This outer half of a toy robot's right forearm houses the elbow's drive. Datum: the elbow axis at the arm's middle plane, arm hanging straight. Sizes in mm.

- Upper arm: barrel of radius 13.8, reaching 15 out, with an 8.5 bore; on it a gear sector out to 18.
- The sector's heel (radius 7.8 to 12.3) stands 93.6° forward of straight down. It must be stopped 2° past straight, against 20 N at the fingertips, 122 down.
- Gearbox: 24 fore and aft, from 9 in to 11 out, 13.8 to 54 down, with a narrower tail to 69.2. Its output gear sits 25 down, 15.3 to 18 out, and may not slide off.
- Hand: a neck 25 × 14 enters at 75 down; its collar, 29 wide, rests 70.9 down.
- Inner half: meets on the middle plane; joined by 2 × 6 tapping screws 23.5 down at ±18.3, and 56 down at ±16. There its bosses reach 2 out, with sockets 3.7 wide and 1.2 deep for spigots.
- Elbow bends 0 to 70°. 100,000 a year.

Everything here is laid in from the inner side, so I make an open ABS half shell, injection moulded, with a 1.8 mm wall.

At the top, a round cheek covers the gear sector. It is hollow to 18.6 mm out, 0.6 mm clear of the sector, and bulges into a hollow boss that reaches 25 mm out. An 8 mm pivot, cored to 5 mm, grows inwards from the boss's wall.

A block in the cheek starts 95.6° forward of straight down and spans 22°. The heel meets it 2° past straight with 2,440 N mm / 10.2 mm = 240 N, so a forced arm doesn't run its gear off the teeth.

A ring 0.25 mm outside the output gear keeps it on its shaft. Two ribs cradle the gearbox, and a shelf 71.6 mm down holds the hand's collar. Four blind pilots take screws from the inner half. The groove and two round marks outside are decoration.

The model, in build123d:

```python
"""Right forearm outer."""

import math
from collections import namedtuple
from functools import cache
from itertools import pairwise, product as every_pair
from build123d import *

def both(half):
    """A closed outline from its half (u, v, corner) on the + side; points on the centre line count once."""
    return [*half, *((-p[0], *p[1:]) for p in reversed(half) if p[0])]


def rectangle(u0, u1, v0, v1, r=0):
    return [(u0, v0, r), (u1, v0, r), (u1, v1, r), (u0, v1, r)]


def polar(r, angle, about=(0, 0)):
    return about[0] + r * math.cos(math.radians(angle)), about[1] + r * math.sin(math.radians(angle))


def tan(angle):
    return math.tan(math.radians(angle))


SIDE = Plane.YZ
TOP = Plane.XY
WALL, RIB = 1.8, 1.1
DRAFT, RIB_DRAFT, SHUT_DRAFT, RIDGE = 1, 0.6, 3, 4
FIT, PLAY = 0.1, 0.25  # clearance a side of what is seated, and of what moves
LEAD_IN = 0.3
FOREARM = 75
WRIST_TILT = 17
LEFT, RIGHT = SIDES = 1, -1
ELBOW_RANGE = (0, 70)
STOP_PAST = 2
ELBOW_R = 13.8
ELBOW_HALF = 15
ELBOW_HUB_D = 8
ELBOW_SECTOR, SECTOR_HUB_D = (-21.6, 93.6), 15.6  # the elbow's gear has its eight teeth between these angles ahead of the arm's line
ELBOW_STOP_ARC = 22
FOREARM_ROWS = [(0, -19.5, 19.5, [(10, -17.5), (19, -10.5), (19, 10.5), (10, 17.5)], [(9, -18), (19.5, -12.5), (19.5, 12.5), (9, 18)]),
                (-22, -24.8, 24.3, [(12, -22.8), (24.3, -12.3), (24.3, 12.3), (12, 22.3)], [(8, -23.4), (20.3, -13), (20.3, 13), (8, 22.9)]),
                (-44, -24.5, 24.2, [(12, -22.5), (23.8, -10.8), (23.8, 10.8), (12, 22.2)], [(7, -23.2), (16.6, -13), (16.6, 13), (7, 22.9)]),
                (-66, -21.2, 21.2, [(9.5, -19.6), (18.3, -10.3), (18.3, 10.3), (9.5, 19.6)], [(6.3, -20), (13.8, -12.8), (13.8, 12.8), (6.3, 20)]),
                (-88, -16.3, 16.3, [(7, -15.2), (10.5, -10.5), (10.5, 10.5), (7, 15.2)], [(5.5, -15.3), (13, -12), (13, 12), (5.5, 15.3)])]
FOREARM_SIDE = [(-32, -18.6), (-12, -12.6), (12, -6), (32, -8), (32, -100), (-32, -100)]
FOREARM_LIP, CUFF_Z = [(-21.5, -22), (-19.5, -11.1, 1.2), (0, -9), (0, -22)], -75.7  # the step in front of the elbow; where the cuff crosses the seam
FORK_HALF, CHEEK_AT, CHEEK_R, CHEEK = ELBOW_HALF + 0.4, (0, -7), 17.6, {1: 20.4, -1: 19.2}
ELBOW_BOSS_R, ELBOW_BOSS, ELBOW_RING = (13, 10.2), 4.6, (5.6, 7.6)  # radii of its foot and face, its height, and the groove in its face
FOREARM_DOTS = [(-31, 7.5), (-41, 5)]  # z and diameter
WRIST_SHELF, WRIST_NECK = 3.4, (7, 12.5)  # over the wrist
Screw = namedtuple("Screw", "d length head high well boss spigot pilot seat")
SMALL = Screw(2, 6, 3.8, 1.65, 4.1, 4.1, 3.5, 1.55, 2.4)
SPIGOT = 1.2
Closure = namedtuple("Closure", "screw spots plane way")  # the screws between two halves: spots (u, v, height at which the bosses meet), heads toward way
FOREARM_SCREWS = Closure(SMALL, [(s * y, z, 2) for y, z in ((18.3, -23.5), (16, -56)) for s in SIDES], SIDE, -1)
Teeth = namedtuple("Teeth", "count module shift addendum thinned angle", defaults=[20])
ELBOW_T = Teeth(25, 1, 0, 0.9, 0.2)
LAST_CENTRES = 11.6
MIDDLE_CENTRES = 11
CASE_HALF = 10
Motor = namedtuple("Motor", "round flat long nose shaft reach tail upright")
MOTOR_FLAT = Motor(12, 10, 15, 4, 1, 9, 4.5, True)
Case = namedtuple("Case", "outline middle wheel motor face way screws tail")  # gear centres; the motor's face, and the way its body lies from there; the tail's end, half height and flank
ARM_CASE = Case((-11.2, 29, -12, 12), polar(LAST_CENTRES, 6.5), polar(MIDDLE_CENTRES, -25.3, polar(LAST_CENTRES, 6.5)), MOTOR_FLAT, 27.6, 1, ((-7.9, 8.9), (37.5, -3.6)), (44.2, 7.7, -7.6))
ELBOW_CENTRES, ELBOW_GEAR_X, ELBOW_CASE_X = ELBOW_T.count * ELBOW_T.module, (15.3, 18), 1


def filleted(points, inset, h):
    """For each corner (u, v) or (u, v, radius) of an outline set in by inset: where its fillet starts, the corner, where the fillet ends, and its centre."""
    spots = [Vector(p[0], p[1], h) for p in points]
    turn = math.copysign(1, sum(a.X * b.Y - b.X * a.Y for a, b in zip(spots, spots[1:] + spots[:1])))
    ways = [(b - a).normalized() for a, b in zip(spots, spots[1:] + spots[:1])]
    corners = []
    for p, spot, u, v in zip(points, spots, ways[-1:] + ways[:-1], ways):
        bend = math.atan2(u.cross(v).Z, u.dot(v))
        spot += Vector(-u.Y - v.Y, u.X + v.X) * (turn * inset / (1 + u.dot(v)))
        r = max(p[2] - inset * math.copysign(1, bend * turn), 0.3) if p[2:] and p[2] else 0
        back = r * math.tan(abs(bend) / 2)
        corners.append((spot - u * back, spot, spot + v * back, spot - u * back + Vector(-u.Y, u.X) * math.copysign(r, bend)))
    return corners


def outline(points, inset=0.0, h=0.0, crowned=False):
    """That outline as a wire at height h; crowned makes parabolas of the long arcs."""
    corners, edges = filleted(points, inset, h), []
    for (a, spot, b, centre), (c, *_) in zip(corners, corners[1:] + corners[:1]):
        if a != b:
            edges.append(Edge.make_bezier(a, spot, b) if crowned and (a - centre).length > 8 else Edge.make_tangent_arc(a, spot - a, b))
        edges.append(Edge.make_line(b, c))
    return Wire(edges)


def stepped(points, levels, plane=TOP):
    """An outline carried through levels (height, inset), with flat sides and conical corners."""
    rings = [filleted(points, inset, h) for h, inset in levels]
    faces = [Face(outline(points, inset, h)) for h, inset in (levels[0], levels[-1])]
    for low, high in zip(rings, rings[1:]):
        for (a, s, b, c), (p, t, q, d), (e, *_), (f, *_) in zip(low, high, low[1:] + low[:1], high[1:] + high[:1]):
            faces.append(Face(Wire.make_polygon([b, e, f, q])))
            if a != b and math.hypot(c.X - d.X, c.Y - d.Y) < 1e-7:
                faces.append(Face.revolve(Edge.make_line(a, p), (a - c).get_angle(b - c), Axis(c, (a - c).cross(b - c))))
            elif a != b:
                faces.append(Face.make_surface_from_curves(Edge.make_tangent_arc(a, s - a, b), Edge.make_tangent_arc(p, t - p, q)))
    return plane * Solid(Shell(faces))


def prism(points, h0, h1, plane=TOP, inset=0.0, draft=DRAFT):
    """An outline carried from h0 to h1; it narrows on the way by the draft, or widens if that is negative."""
    if not draft:
        return Solid.extrude(plane * Face(outline(points, inset, h0)), plane.z_dir * (h1 - h0))
    return stepped(points, [(h0, inset), (h1, inset + abs(h1 - h0) * tan(draft))], plane)


def stand(plane, at, h=0.0, way=1):
    """The plane at (u, v) and height h of another, looking along it or against it."""
    return Plane(plane.from_local_coords((at[0], at[1], h)), plane.x_dir, plane.z_dir * way)


def turned(profile, plane=TOP, at=(0, 0), inset=0.0):
    """A revolve of corners (radius, height, fillet) that start and end on the axis, or close a ring."""
    solid = profile[0][0] == 0
    face = Face(outline(both(profile) if solid else profile, inset, crowned=True))
    if solid:
        face = face.split(Plane.YZ, Keep.TOP)
    return stand(plane, at).location * Rot(0, 0, 37) * Solid.revolve(Plane.XZ * face, 360, Axis.Z)


def post(at, d, h0, h1, plane=TOP, draft=0.0):
    """A round post or hole of diameter d at h0; it narrows toward h1 by the draft."""
    base, high = stand(plane, at, h0, math.copysign(1, h1 - h0)), abs(h1 - h0)
    place = base.location * Rot(0, 0, 37)
    return place * (Solid.make_cone(d / 2, d / 2 - high * tan(draft), high) if draft else Solid.make_cylinder(d / 2, high))


def socket(at, d, mouth, floor, plane=TOP, draft=RIB_DRAFT, lead=LEAD_IN):
    """A hole of diameter d at its floor, which widens by the draft and has a lead-in at its mouth."""
    way = math.copysign(1, mouth - floor)
    r = d / 2 + (abs(mouth - floor) - lead) * tan(draft)
    return turned([(0, floor), (d / 2, floor), (r, mouth - way * lead), (r + lead + 0.1, mouth + way * 0.1), (0, mouth + way * 0.1)], plane, at)


def rib(a, b, h0, h1, plane=TOP, thick=RIB):
    """A rib from a to b, with its edge at h0; it thickens toward its root at h1."""
    side = Vector(a[1] - b[1], b[0] - a[0]).normalized() * (thick / 2)
    return prism([(p[0] + s * side.X, p[1] + s * side.Y) for p, s in ((a, 1), (a, -1), (b, -1), (b, 1))], h0, h1, plane, draft=-RIB_DRAFT)


def poles(points):
    """Of the Bezier curve that passes two to five points at even steps."""
    weights = {2: [], 3: [(-1 / 2, 2, -1 / 2)], 4: [(-5 / 6, 3, -3 / 2, 1 / 3), (1 / 3, -3 / 2, 3, -5 / 6)],
               5: [(-13 / 12, 4, -3, 4 / 3, -1 / 4), (13 / 18, -32 / 9, 20 / 3, -32 / 9, 13 / 18), (-1 / 4, 4 / 3, -3, 4, -13 / 12)]}[len(points)]
    return [points[0], *(sum((p * w for p, w in zip(points, row)), Vector()) for row in weights), points[-1]]


def facets(net, along, around):
    """The crowned faces of a net, each with the numbers of its rings and of its corners, and the outlines of its two ends."""
    spans = lambda marks: [range(a, b + 1) for a, b in pairwise(k for k, mark in enumerate(marks) if mark == "|")]
    curve = lambda ring, corners: poles([ring[j % len(ring)] for j in corners])
    faces = [(Face.make_bezier_surface([poles(column) for column in zip(*(curve(net[i], corners) for i in rings))]), rings, corners) for rings in spans(along) for corners in spans(around + "|")]
    return faces, [Wire([Edge.make_bezier(*curve(ring, corners)) for corners in spans(around + "|")]) for ring in (net[0], net[-1])]


def faceted(rings, along, around, inset=0.0, plane=TOP, seam=None):
    """A body through rings of corners (u, v, h), set in by inset. along and around have a | for each ring and corner that is a crisp edge, and a dot for each that is smooth."""
    net = [[Vector(p) for p in ring] for ring in rings]
    if inset:
        rise = Vector(0, 0, math.copysign(1, net[-1][0].Z - net[0][0].Z))
        turn = math.copysign(1, sum(a.cross(b).dot(rise) for a, b in pairwise(net[0] + net[0][:1])))
        normals = {(i, j): [rise * {0: -1, len(net) - 1: 1}.get(i, 0)] for i, j in every_pair(range(len(net)), range(len(around)))}
        for face, rows, corners in facets(net, along, around)[0]:
            for i, j in every_pair(rows, corners):
                normals[i, j % len(around)].append(face.normal_at(corners.index(j) / (len(corners) - 1), rows.index(i) / (len(rows) - 1)) * turn)
        for (i, j), (end, *sides) in normals.items():
            mitre = end
            for _ in range(25):
                mitre += sum((n * (1 - mitre.dot(n)) for n in sides), Vector()) / len(sides)
                mitre += end * (1 - mitre.dot(end))
            moved = net[i][j] - mitre * inset
            if seam and abs(net[i][j].X - seam_x(seam, net[i][j].Z)) < 1e-6:
                moved.X = seam_x(seam, moved.Z)
            net[i][j] = moved
    faces, ends = facets(net, along, around)
    return plane * Solid(Shell([*(face for face, *_ in faces), *map(Face, ends)]))


def seam_x(seam, z):
    (x0, z0), (x1, z1) = seam
    return x0 + (x1 - x0) * (z - z0) / (z1 - z0)


def limb(rows, along, t, seam=((0, 0), (0, 1))):
    """A limb through rows of (z, front, back, outer side, inner side if it differs). A side has four edges (distance from the seam, y), from the front to the back."""
    def half(front, back, side):
        (a, b, c, d), lean = side, tan(RIDGE) / 4
        return [(a[0] / 2, (3 * front + a[1]) / 4 + a[0] * lean), a, b, ((b[0] + c[0]) / 2 + (c[1] - b[1]) / 40, (b[1] + c[1]) / 2), c, d, (d[0] / 2, (3 * back + d[1]) / 4 - d[0] * lean)]

    rings = [[(seam_x(seam, z) + u, y, z) for u, y in ((0, front), *half(front, back, sides[0]), (0, back), *((-u, y) for u, y in reversed(half(front, back, sides[-1]))))] for z, front, back, *sides in rows]
    return faceted(rings, along, "|.||.||." * 2, t, TOP, seam)


def one(*solids):
    return solids[0].fuse(*solids[1:]) if solids[1:] else solids[0]


def block(u0, u1, v0, v1, h0, h1, plane=TOP, draft=0.0, r=0):
    return prism(rectangle(u0, u1, v0, v1, r), h0, h1, plane, draft=draft)


def halved(solid, seam, side):
    return solid.split(seam, Keep.TOP if side > 0 else Keep.BOTTOM)


def hollowed(skin, room, inside, seam, side):
    """The half shell on that side of the seam, with the ribs and bosses that stand in its room."""
    return halved(skin, seam, side) - room.cut(*inside)


def depth_to(room, at, h, way, plane):
    """How deep a room is from height h."""
    start = stand(plane, at, h, way)
    hits = [(p - start.origin).dot(start.z_dir) for p, _ in room.find_intersection_points(Axis(start.origin, start.z_dir))]
    return min(d for d in hits if d > 1)


def bosses(closure, side):
    screw, spots, plane, way = closure
    return [post(p, screw.well + 2.2 if side == way else screw.boss, p[2] or -side * 3, p[2] + side * 60, plane, -RIB_DRAFT) for p in spots]


def stubs(closure, seam):
    """What the bosses of the half with the heads stand out over its seam."""
    return [stub for boss, p in zip(bosses(closure, closure.way), closure.spots) if p[2] and (stub := halved(boss, seam, -closure.way))]


def spigots(closure):
    screw, spots, plane, way = closure
    profile = (0, -0.8), (screw.spigot / 2, -0.8), (screw.spigot / 2, SPIGOT - LEAD_IN), (screw.spigot / 2 - LEAD_IN, SPIGOT), (0, SPIGOT)
    return [turned([(r, p[2] + way * h) for r, h in profile], plane, p) for p in spots]


def wells(closure, more=0.0):
    screw, spots, plane, way = closure
    return [post(p, screw.well + 2 * more, p[2] + way * (screw.seat - more), p[2] + way * 70, plane, -RIB_DRAFT) for p in spots]


def screw_holes(closure, side, room):
    """Socket, clearance hole and well in the half with the heads; in the other, pilot holes cored down to the wall."""
    screw, spots, plane, way = closure
    if side == way:
        sockets = [socket(p, screw.spigot + 2 * FIT, p[2], p[2] + way * SPIGOT, plane, 0) for p in spots]
        return [*wells(closure), *sockets, *(post(p, screw.d + 0.3, p[2], p[2] + way * 4, plane) for p in spots)]
    least = screw.length - screw.seat + 0.7
    return [post(p, screw.pilot + 0.06, p[2] + way * 2, p[2] - way * min(max(depth_to(room, p, p[2], side, plane) - 0.4, least), 9 * screw.pilot), plane, 0.55) for p in spots]


def half_shell(skin, room, seam, side, closure, inside=()):
    """A half shell with its bosses and ribs, ready for its openings."""
    with BuildPart() as half:
        add(hollowed(skin, room, [*inside, *bosses(closure, side)], seam, side))
        if joined := stubs(closure, seam) if side == closure.way else spigots(closure):
            add(joined)
        add(screw_holes(closure, side, room), mode=Mode.SUBTRACT)
    return half.part


def pocket(solid, plane, side):
    """The drafted seat of a boxy part in the ribs of a half shell."""
    box = plane.to_local_coords(solid).bounding_box()
    floor = (box.max.Z if side > 0 else box.min.Z) + side * FIT / 2
    return block(box.min.X - FIT / 2, box.max.X + FIT / 2, box.min.Y - FIT / 2, box.max.Y + FIT / 2, floor, floor - side * 70, plane, -RIB_DRAFT)


def ring_groove(radii, face, side, at):
    inner, outer = radii
    return turned([(inner, face + side), (outer, face + side), (outer - 0.6, face - side * 0.5), (inner + 0.6, face - side * 0.5)], SIDE, at)


def case_pockets(case, at, plane, side):
    """The seats of a gearbox at that place in the ribs of a half shell."""
    x0, x1, y0, y1 = case.outline
    parts = [(x0, x1, CASE_HALF)] + ([(x1 - 8, *case.tail[:2])] if case.tail else [])
    return [pocket(at * block(a, b, y0, y1, -h, h), plane, side) for a, b, h in parts]


def elbow_fan(at, first, last):
    """The corners of a fan about the elbow's axis, between two angles ahead of the arm's line."""
    return [at, *(polar(25, -90 - turn, at) for turn in (first, (first + last) / 2, last))]


WRIST = Pos(0, 0, -FOREARM)
WRIST_FACE = Plane(Pos(0, 0, CUFF_Z) * Rot(0, WRIST_TILT, 0))
ELBOW_CASE = Plane((ELBOW_CASE_X, 0, -ELBOW_CENTRES), (0, 0, -1), (-1, 0, 0)).location


@cache
def forearm_skin(t, side):
    """The sleeve is dished round the cheek, which rises out of it with its boss."""
    face, (foot, top), start = CHEEK[side], ELBOW_BOSS_R, -2.5 - 1.2 * t
    dish = post(CHEEK_AT, 2 * foot + 3 + 1.2 * t, side * (face - 0.6 - t), side * 30, SIDE, -32)
    sleeve = (limb(FOREARM_ROWS, "|...|", t) & prism(FOREARM_SIDE, -side * 3, side * 40, SIDE, t)) - dish
    lip = prism(FOREARM_LIP, -side * 2, side * (face - 1.8 - t), SIDE, t) & limb(FOREARM_ROWS, "|...|", t + 0.8)
    profile = (0, start), (CHEEK_R + 0.4, start), (CHEEK_R, face, 2.2), (foot, face, 3.5), (top, face + ELBOW_BOSS, 3), (0, face + ELBOW_BOSS)
    cheek = turned([(r, side * x, *corner) for r, x, *corner in profile], SIDE, CHEEK_AT, t)
    if t:  # the cheek is hollow where the core can reach it
        cheek &= one(*(post((0, z), 2 * ELBOW_R + more, -side * 2, side * 30, SIDE, DRAFT) for z, more in ((0, 1.4), (-ELBOW_CENTRES, 0.6))), prism(FOREARM_SIDE, -side * 3, side * 40, SIDE, t))
    return one(halved(sleeve, WRIST_FACE, 1) if t < WALL else sleeve, lip, cheek)


def wrist_neck(side, more=0.0):
    x, y = WRIST_NECK
    return block(-y - more, y + more, -4, WRIST_SHELF + 1, -side * 3, side * (x + more), SIDE, RIB_DRAFT)


def forearm_openings(side):
    """For the upper arm's barrel, between the cheeks, and for the hand's neck."""
    reach = side * FORK_HALF, -side * 4, SIDE, -SHUT_DRAFT
    fork = one(post((0, 0), 2 * ELBOW_R + 1, *reach), post(CHEEK_AT, 2 * CHEEK_R + 0.8, *reach) & prism([(-30, -12.9), (0, -9.2), (12, -6.3), (30, -8.1), (30, 20), (-30, 20)], *reach[:3], 0, -DRAFT))
    return [fork, WRIST * wrist_neck(side, FIT)]


def elbow_stop():
    """The block in the outer cheek that the sector's heel meets, so that a forced elbow keeps its pinion on the teeth"""
    face, span = ELBOW_SECTOR[1] - ELBOW_RANGE[0] + STOP_PAST, (ELBOW_HALF, 30)
    return prism(elbow_fan((0, 0), face, face + ELBOW_STOP_ARC), *span, SIDE, draft=-DRAFT) - post((0, 0), SECTOR_HUB_D + 2 * (PLAY + FIT), *span, SIDE, DRAFT)


@cache
def forearm_half(side):
    top, skin = side * (CHEEK[side] + ELBOW_BOSS), forearm_skin(0, side)
    first, last = (ELBOW_CASE.position.Z - x for x in ARM_CASE.outline[:2])
    lines = [((-26, z), (26, z)) for z in (-44, last - 0.7)] + [((-26, -32), (26, -32)), ((8.5, first + 0.7), (13, first + 0.7))] * (side < 0)
    ribs = one(*(rib(a, b, side * 3, side * 30, SIDE) for a, b in lines)).cut(*case_pockets(ARM_CASE, ELBOW_CASE, SIDE, side)).solids()
    ribs += [WRIST * rib((-25, WRIST_SHELF), (25, WRIST_SHELF), -side * 2, side * 25, SIDE)]
    if side > 0:
        pinion = (0, -ELBOW_CENTRES)
        ribs += [post(pinion, 11, ELBOW_GEAR_X[1] + PLAY, 30, SIDE, -DRAFT) - post(pinion, 8.6, 17, 31, SIDE, DRAFT), elbow_stop()]
    with BuildPart() as shell:
        add(half_shell(skin, forearm_skin(WALL, side), SIDE, side, FOREARM_SCREWS, ribs))
        add(forearm_openings(side), mode=Mode.SUBTRACT)
        add(post((0, 0), ELBOW_HUB_D, side * (ELBOW_HALF - 2.5), top, SIDE, -RIB_DRAFT) & one(forearm_skin(WALL / 2, side), post((0, 0), 12, 0, side * FORK_HALF, SIDE)))
        add([post((0, 0), ELBOW_HUB_D - 3, 0, side * CHEEK[side], SIDE, RIB_DRAFT), ring_groove(ELBOW_RING, top, side, CHEEK_AT)], mode=Mode.SUBTRACT)
        if side > 0:
            add([post((0, z), d, depth_to(skin, (0, z), 0, 1, SIDE) - 0.6, 32, SIDE) for z, d in FOREARM_DOTS], mode=Mode.SUBTRACT)
    return shell.part


part = forearm_half(1)

with BuildPart() as other_hand:
    add(part)
    mirror(about=Plane.YZ, mode=Mode.REPLACE)

result = other_hand.part
```
